Behind the driver of an open-sided shuttle, a wall is needed between cab and passengers. Take the top of the frame as zero height and work from the centreline. The cab's two upright posts are 30 mm square steel tube, 545 mm to each side, straight up to 437 mm, and the wall goes on their rear faces. The cab's top sheet ends flush with those faces at 554 mm. Pillar covers at both sides leave 1,296 mm between them. Two self-adhesive loudspeakers, 120 mm across, sit on the passengers' side at 674 mm, 400 mm to each side, with their leads coming from the cab. The driver looks back over the wall, so it stays under 900 mm. Only bags and knees lean on it, about 100 N, and rain blows in. One per vehicle, 200 a year.

Nothing heavy rests on this wall, so a single flat sheet of 5052 aluminium, 2 mm thick, is enough. It needs no folds: the posts hold it at both sides, and the edge of the cab's top sheet backs it across the middle.

It is 1,292 mm wide, which leaves 2 mm to each pillar cover, and 824 mm high. That carries it 90 mm above the loudspeakers and keeps it below the driver's line of sight. The upper corners are rounded to 40 mm, since passengers may catch hold of them.

Four 5.5 mm holes for tapping screws lie on the posts' centrelines, at 74 and 404 mm. Both heights are on the straight part of the posts, so the sheet is drawn flat. Behind each loudspeaker a 14 mm hole takes a grommet and the lead, hidden once the speaker is stuck on. Everything is cut in one laser program, and the sheet is then powder-coated against the rain. The laser leaves the edges sharp, and the 40 mm corners don't change that for a hand that closes on the sheet. Before coating, all outer edges are therefore brushed to a 0.3 mm break on both faces.

The part in CadQuery (millimetres):

```python
"""Partition. x runs to the vehicle's left from the centreline, y rearward from its front, z up from the road.
The top of the frame, the brief's zero height, is at z = 226; the posts' rear faces are at y = 1610."""

import cadquery as cq

SIDES = (1, -1)  # left, right
TAPPER_CLEAR = 5.5
RAIL = (50, 70, 3)
FRAME_LOW = 156
FRAME_TOP = FRAME_LOW + RAIL[1]
HOOP_X = 545
B_PILLAR_Y = 1595
COVER_SIZE = (110, 190)
B_COVER_X = 703
SHEET_T = 2
EDGE_BREAK = 0.3  # on both faces, all round the outside; brushed after cutting
PARTITION_TOP = 1050
SPEAKER_AT = (400, 900)
LEAD_HOLE = 14


def pairs(points):
    """Each point and its mirror image on the right side."""
    return [(side * x, z) for x, z in points for side in SIDES]


PARTITION_SCREWS = pairs([(HOOP_X, z) for z in (300, 630)])
B_COVER_IN = B_COVER_X - COVER_SIZE[0] / 2

y = B_PILLAR_Y + 15
result = (
    cq.Workplane("XZ", origin=(0, y, 0))
    .moveTo(0, (FRAME_TOP + PARTITION_TOP) / 2)
    .rect(2 * (B_COVER_IN - 2), PARTITION_TOP - FRAME_TOP)
    .extrude(-SHEET_T)
    .edges("|Y")
    .edges(">Z")
    .fillet(40)
    .faces("|Y")
    .edges()
    .chamfer(EDGE_BREAK)
    .pushPoints(PARTITION_SCREWS)
    .circle(TAPPER_CLEAR / 2)
    .cutBlind(-SHEET_T)
    .pushPoints(pairs([SPEAKER_AT]))
    .circle(LEAD_HOLE / 2)
    .cutBlind(-SHEET_T)
)
```
